- Four a year: ground covers for pairs of small satellite thrusters, removed before launch.
- Each pair stands on a flat plate of 160 × 170 mm. Datum: the plate's centre and top face.
- Thruster axes at x = ±35, y = 0. Each is 140 mm high with a nozzle of 24 mm radius; each foot is 44 mm wide in x and 80 mm long in y.
- The cover must keep hands and tools off the nozzles, let crews see them, and not trap vapour.
- It may rest on the plate but not be screwed to it. The plate faces sideways in shipping and down when the satellite stands upright; the cover must stay on.
- Light knocks only; cleanroom air.

A five-sided box, open at the bottom, keeps hands off from every side. I make it 150 × 160 mm in plan, so it stands inside the plate's edge with room for tape, and 160 mm high. That leaves 18.5 mm over the nozzles and 14.5 mm beside them.

Each face has twelve windows of 24 mm, sixty in all. Vapour can leave and the nozzles can be seen, but a hand does not pass. A finger or a thin tool still would: bare windows pass anything up to 24 mm thick, the open corners anything up to 5 mm, and the nozzles are only 14.5 mm behind the walls. So I line the whole inside, corners included, with bonded aluminium mesh of 0.3 mm wire with 1.2 mm openings. Nothing thicker than 1.2 mm passes it, and (1.2 / 1.5)² = 64% of each window stays open to let vapour out and crews see in. The mesh is 0.6 mm thick, which leaves 17.9 mm over the nozzles and 13.9 mm beside them. The program draws it as a closed skin of that thickness; its wires fill only 16% of that, so its weight is reckoned from the wire: 2 × π/4 × 0.3² / 1.5 = 0.094 mm of solid aluminium over 0.12 m², or 0.03 kg. Its cut edges are sealed in the adhesive, so that no wire comes loose.

The box is one cross-shaped blank of 1.5 mm 5052, laser-cut with all its windows and folded along four lines round the top. The side walls stop about 5 mm short of the corners, so the bends do not collide and no corner needs welding. The guard weighs about 0.36 kg, 0.03 kg of it mesh, light enough for tape to hold: hanging, it pulls with 3.5 N, under 1 N on each of four strips. Sideways, its weight acts 96 mm out from the plate and tips it about its lower edge, so the upper strip takes 3.5 × 96 / 160 = 2.1 N. A strip 100 mm long along the foot of each wall, of tape that peels at 2 N per cm, holds 20 N.

CAD program (CadQuery, mm):

```python
"""Thruster guard."""

import cadquery as cq

POD_W = 150
POD_H = 160
GUARD_H, GUARD_T, GUARD_WINDOW, GUARD_PITCH = 160, 1.5, 24, 38
MESH_T = 0.6  # two crossed wires of 0.3


def channel(span, width, t, r):
    """Sheet folded down at both ends of its span along X, with inside radius r at each bend."""
    outer = (
        cq.Workplane()
        .box(span, width, GUARD_H, centered=(True, True, False))
        .edges("|Y and >Z")
        .fillet(r + t)
    )
    inner = (
        cq.Workplane()
        .box(span - 2 * t, width, GUARD_H - t, centered=(True, True, False))
        .edges("|Y and >Z")
        .fillet(r)
    )
    return outer.cut(inner)


t, edge = GUARD_T, 2.5 * GUARD_T + 1.5
piece = channel(POD_W, POD_H - 2 * edge, t, 1.5 * t).union(
    channel(POD_H, POD_W - 2 * edge, t, 1.5 * t).rotate((0, 0, 0), (0, 0, 1), 90)
)

window = cq.Sketch().rect(GUARD_WINDOW, GUARD_WINDOW).vertices().fillet(3)
for plane in ("XZ", "YZ"):
    piece = piece.cut(
        cq.Workplane(plane, origin=(0, 0, GUARD_H / 2 - 4))
        .rarray(GUARD_PITCH + 4, GUARD_PITCH - 2, 3, 4)
        .placeSketch(window)
        .extrude(POD_H, both=True)
    )
piece = piece.cut(
    cq.Workplane()
    .rarray(GUARD_PITCH + 4, GUARD_PITCH - 3, 3, 4)
    .placeSketch(window)
    .extrude(GUARD_H)
)

# The mesh is bonded in after folding and lines the whole inside, corners included; drawn as a closed skin
skin, space = (
    cq.Workplane().box(POD_W - 2 * gap, POD_H - 2 * gap, GUARD_H - gap, centered=(True, True, False))
    for gap in (t, t + MESH_T)
)

result = piece.union(skin).cut(space)
```
